Between a robot's side plate and its gearbox we need a housing that carries the track shaft's inner bearing and encloses the coupling. All distances run inward from the plate's outer face, along the shaft.

- Plate: 6 thick, 40 bore, four 5.5 holes on a 52 circle, at 0 and 90 degrees
- Shaft seal 25 × 35 × 7: from 0 to 7
- Bearing 20 × 42 × 12: from 13 to 25, held both ways; its outer ring stands still
- Coupling, 40 across: from 29 to 95; its set screw, at 36, must be reached from below
- Gearbox adaptor: face at 98, with a 42 spigot 2 long
- Gearbox behind it: face at 105, four M5 threads on a 52 circle, at 45 degrees

With its pretension, the belt puts up to 500 N on the bearing. The gearbox reacts with 38 N m at its peak and hangs with its motor, 2.6 kg, centred at 192. Spray and grit outside. Quantity: 400 a year.

Bearing, seal and both spigots must share one axis, so this is a turned part, in 6061-T6, anodised.

It is 98 mm long and 64 across, with a 40 mm spigot for the plate. One 42 mm bore runs in from the gearbox end. It centres the adaptor, clears the coupling by 1 mm and ends as the bearing's seat, between a shoulder and a circlip groove. The seal is pressed in from the other end.

Screws for the gearbox pass right through, their heads seated 5.5 mm below the face that meets the plate. Four M5 threads between them take the plate's own screws.

Over 50 mm of its length I turn the outside down to 46. The long screws run free there and about 0.2 kg goes. The 2 mm wall left carries 38 N m at 6.5 MPa.

A threaded 5 mm hole underneath lets a key reach the coupling's set screw, and a short screw shuts it.

CAD program (build123d, mm):

```python
"""Drive housing. The face that meets the gearbox adaptor is z = 0; z runs toward the plate, whose outer face is z = 98, and -y is down."""

import math
from build123d import *

CLEAR = {3: 3.4, 4: 4.5, 5: 5.5, 6: 6.6, 8: 8.5, 10: 10.5}  # clearance holes
PITCH = {3: 0.5, 4: 0.7, 5: 0.8, 6: 1, 8: 1.25, 10: 1.5, 12: 1.75}  # metric coarse
G18, G14 = 9.73, 13.16  # pipe threads G1/8 and G1/4, ISO 228
PITCH |= {G18: 0.907, G14: 1.337}
CORE = {3: 2.5, 4: 3.3, 5: 4.2, 6: 5, 8: 6.8, 10: 8.5, 12: 10.2, G18: 8.8, G14: 11.8}  # tap drills
BEARINGS = {2202: (15, 35, 14, 20), 6001: (12, 28, 8, 17.1), 6002: (15, 32, 9, 20.4), 6004: (20, 42, 12, 27), 6005: (25, 47, 12, 32)}  # bore, outside, width, inner ring
BORE_CLIPS = {35: (37, 1.5, 1.6, 5.4, 3.4, 2.5, 6.6), 42: (44.5, 1.75, 1.85, 5.9, 4.1, 2.5, 7.1)}  # DIN 472: groove, thickness, groove width, lug, back, plier hole, gap
LEAD = 0.5  # lead-in chamfer
SLIP = 0.01
SPIGOT_PLAY = 0.05
FRAME_X = 344
FRAME_T = 6
FRAME_OUT = FRAME_X + FRAME_T
GEARBOX_X = 245
GEARBOX_PCD = 52
GEARBOX_SHAFT_L = 35
DRIVE_HOUSING_D, DRIVE_SPIGOT_D, DRIVE_BEARING_X, SEAL = 64, 40, 325, (25, 35, 7)
ADAPTOR_T = 7
DRIVE_HOUSING_X = GEARBOX_X + ADAPTOR_T
DRIVE_WAIST, DRIVE_WAIST_D, DRIVE_COUNTERBORE, DRIVE_TAP = (7, 57), 46, (9.5, 5.5), 12
COUPLING_HUB = 25
COUPLING_GAP = 16
COUPLING_SCREW = 7
COUPLING_X = GEARBOX_X + GEARBOX_SHAFT_L - COUPLING_HUB
SHAFT_X = COUPLING_X + COUPLING_HUB + COUPLING_GAP
ACCESS_X = SHAFT_X + COUPLING_HUB - COUPLING_SCREW  # a hexagon key reaches the set screw through a hole under the housing, which a screw then shuts
UP = (0, 0, 1)
RIGHT = (1, 0, 0)
REAR = (0, 1, 0)
FRONT = (0, -1, 0)
UNDER = (Align.CENTER, Align.CENTER, Align.MAX)
CUT = Mode.SUBTRACT


def at(x, y, z, way=UP, across=None):
    """A place whose z axis points along way."""
    return Plane((x, y, z), x_dir=across or (REAR if abs(way[0]) > 0.9 else RIGHT), z_dir=way).location


def polar(r, degrees):
    return r * math.cos(math.radians(degrees)), r * math.sin(math.radians(degrees))


def bolt_circle(pcd, count=4, start=45, centre=(0, 0)):
    return [(centre[0] + x, centre[1] + y) for x, y in (polar(pcd / 2, start + k * 360 / count) for k in range(count))]


def outline(points, plane=Plane.XY, radius=0):
    with BuildSketch(plane) as sketch:
        with BuildLine():
            Polyline(*points, close=True)
        make_face()
        if radius:
            fillet(sketch.vertices(), radius)
    return sketch.sketch


def lathe(points):
    """Half a section through (radius, z) points, to be revolved about z."""
    return outline(points, Plane.XZ)


def stepped(start, *steps, lead=LEAD):
    """Half the section of a solid shaft: each step is (diameter, where it ends), with its outer corners chamfered."""
    points, before = [(0, start)], 0
    for (d, end), (after, _) in zip(steps, [*steps[1:], (0, 0)]):
        points += [(d / 2 - lead, start), (d / 2, start + lead)] if d - before > 3 * lead else [(d / 2, start)]
        points += [(d / 2, end - lead), (d / 2 - lead, end)] if d - after > 3 * lead else [(d / 2, end)]
        start, before = end, d
    return lathe([*points, (0, start)])


def bored(start, *steps):
    """Half the section of a stepped bore, with a lead-in at each mouth."""
    points = [(0, start), (steps[0][0] / 2 + LEAD, start), (steps[0][0] / 2, start + LEAD)]
    for (d, end), (after, _) in zip(steps, steps[1:]):
        points += [(d / 2, end), (after / 2, end)]
    d, end = steps[-1]
    return lathe([*points, (d / 2, end - LEAD), (d / 2 + LEAD, end), (0, end)])


def drill(places, d, depth=None):
    """Holes down each place's z axis; through the piece if no depth is given."""
    with Locations(*places):
        Cylinder(d / 2, depth, align=UNDER, mode=CUT) if depth else Hole(d / 2)


def tap(places, d, length):
    """Blind tapped holes, drilled three pitches deeper than their thread."""
    deep, r = length + round(3 * PITCH[d]), CORE[d] / 2
    with BuildPart(mode=Mode.PRIVATE) as hole:
        revolve(lathe([(0, 0), (d / 2, 0), (d / 2, -length), (r, -length), (r, -deep), (0, -deep - 0.6 * r)]), Axis.Z)
    with Locations(*places):
        add(hole.part, mode=CUT)


def ring_groove(z, width, floor_d, top_d):
    revolve(lathe([(floor_d / 2, z), (top_d / 2, z), (top_d / 2, z + width), (floor_d / 2, z + width)]), Axis.Z, mode=CUT)


def bore_clip_groove(d, z):
    """The groove of a DIN 472 circlip that lies under a face at z."""
    top, _, width, *_ = BORE_CLIPS[d]
    ring_groove(z - width, width, d - 1, top)


_, seat, width, _ = BEARINGS[6004]
length, bearing = FRAME_OUT - DRIVE_HOUSING_X, DRIVE_BEARING_X - DRIVE_HOUSING_X
with BuildPart() as housing:
    revolve(stepped(0, (DRIVE_HOUSING_D, length - FRAME_T), (DRIVE_SPIGOT_D - SPIGOT_PLAY, length)), Axis.Z)
    ring_groove(DRIVE_WAIST[0], DRIVE_WAIST[1] - DRIVE_WAIST[0], DRIVE_WAIST_D, DRIVE_HOUSING_D + 1)
    revolve(bored(0, (seat + SLIP, bearing + width), (30, length - SEAL[2]), (SEAL[1], length)), Axis.Z, mode=CUT)
    bore_clip_groove(seat, bearing)
    drill(bolt_circle(GEARBOX_PCD), CLEAR[5])
    drill([(x, y, length - FRAME_T) for x, y in bolt_circle(GEARBOX_PCD)], *DRIVE_COUNTERBORE)
    tap([(x, y, length - FRAME_T) for x, y in bolt_circle(GEARBOX_PCD, 4, 0)], 5, DRIVE_TAP)
    drill([at(0, -DRIVE_HOUSING_D / 2, ACCESS_X - DRIVE_HOUSING_X, FRONT)], 5, DRIVE_HOUSING_D / 2)

result = housing.part
```
